Between the end of an air cylinder's body and its cap, this seal holds up to 8.4 bar from −20 to +80 °C, in greased, filtered air. Measured from the bore's axis, the bore opens to 55.2 mm across and the cap's recess to 54.6 mm, and a 3.5 mm air passage at the same pressure comes out 29.5 mm to one side and 9 mm below; it lies on the left at one end of the body and on the right at the other, yet both ends must take the same cap and the same seal. The body's land is solid to a radius of 30.8 mm, and 5.3 mm round either place, the cap's groove will be 1.4 mm deep and 2.4 mm wide along the line chosen here, and 12,000 seals are needed a year.

Bore and passage carry the same pressure, so nothing has to seal between them, and one closed line can take in both. The line is a circle of 29.5 mm radius with a 4 mm lobe round the passage. It has a second lobe on the other side, so that the same cap fits left and right, with one lobe idle at each end: a seal with one lobe could be turned over, but the cap's groove can't. Blends of 4 mm radius join lobes and circle, which lets the cord lie in its groove without a kink.

The radius is tight on both sides. The groove's inner edge is at 28.3 mm, which leaves 1 mm of cap beside the recess, and its outer edge at 30.7 mm is still over solid land.

A 1.8 mm cord in a 1.4 mm groove is squeezed by 0.4 mm, or 22%. It fills 2.54 of 3.36 mm², about three quarters, so the rubber has room to swell. Nitrile suits greased air at these temperatures, and a two-plate mould gives the lobed shape directly.

CAD program (CadQuery, mm):

```python
"""Cap seal. Moulded nitrile cord that takes in the bore and the passage's mouth. It lies flat in XY round the bore's axis, with +Y up."""

import math
import cadquery as cq

AXIS_Z = 35.5  # the bore's axis above the body's underside, from which PASSAGE_Z counts too
PASSAGE_Y, PASSAGE_Z = -29.5, 26.5
CAP_SEAL_R, CAP_SEAL_LOBE, CAP_SEAL_BLEND = 29.5, 4, 4  # the seal's centre line
CAP_CORD = 1.8


def cap_seal_line(grow=0):
    """The cap seal's centre line, or one so much wider. It has a lobe on each side, so that one cap serves both ends."""
    lobe = cq.Vector(-PASSAGE_Y, PASSAGE_Z - AXIS_Z)
    far, near = CAP_SEAL_R + CAP_SEAL_BLEND, CAP_SEAL_LOBE + CAP_SEAL_BLEND
    spread = math.acos((far**2 + lobe.Length**2 - near**2) / (2 * far * lobe.Length))
    angles = [math.atan2(lobe.y, lobe.x) + way * spread for way in (-1, 1)]
    centres = [cq.Vector(far * math.cos(a), far * math.sin(a)) for a in angles]  # centres of the blends
    on_ring = [centre.normalized() * (CAP_SEAL_R + grow) for centre in centres]
    on_lobe = [lobe + (centre - lobe).normalized() * (CAP_SEAL_LOBE + grow) for centre in centres]
    tip = lobe + lobe.normalized() * (CAP_SEAL_LOBE + grow)
    return (
        cq.Workplane("XY")
        .moveTo(on_ring[0].x, on_ring[0].y)
        .radiusArc((on_lobe[0].x, on_lobe[0].y), CAP_SEAL_BLEND - grow)
        .threePointArc((tip.x, tip.y), (on_lobe[1].x, on_lobe[1].y))
        .radiusArc((on_ring[1].x, on_ring[1].y), CAP_SEAL_BLEND - grow)
        .threePointArc((0, CAP_SEAL_R + grow), (-on_ring[1].x, on_ring[1].y))
        .radiusArc((-on_lobe[1].x, on_lobe[1].y), CAP_SEAL_BLEND - grow)
        .threePointArc((-tip.x, tip.y), (-on_lobe[0].x, on_lobe[0].y))
        .radiusArc((-on_ring[0].x, on_ring[0].y), CAP_SEAL_BLEND - grow)
        .threePointArc((0, -(CAP_SEAL_R + grow)), (on_ring[0].x, on_ring[0].y))
        .close()
    )


line = cap_seal_line().val()
seal = (
    cq.Workplane(cq.Plane(line.positionAt(0), (0, 0, 1), line.tangentAt(0)))
    .circle(CAP_CORD / 2)
    .sweep(cq.Workplane(obj=line))
)

result = seal
```
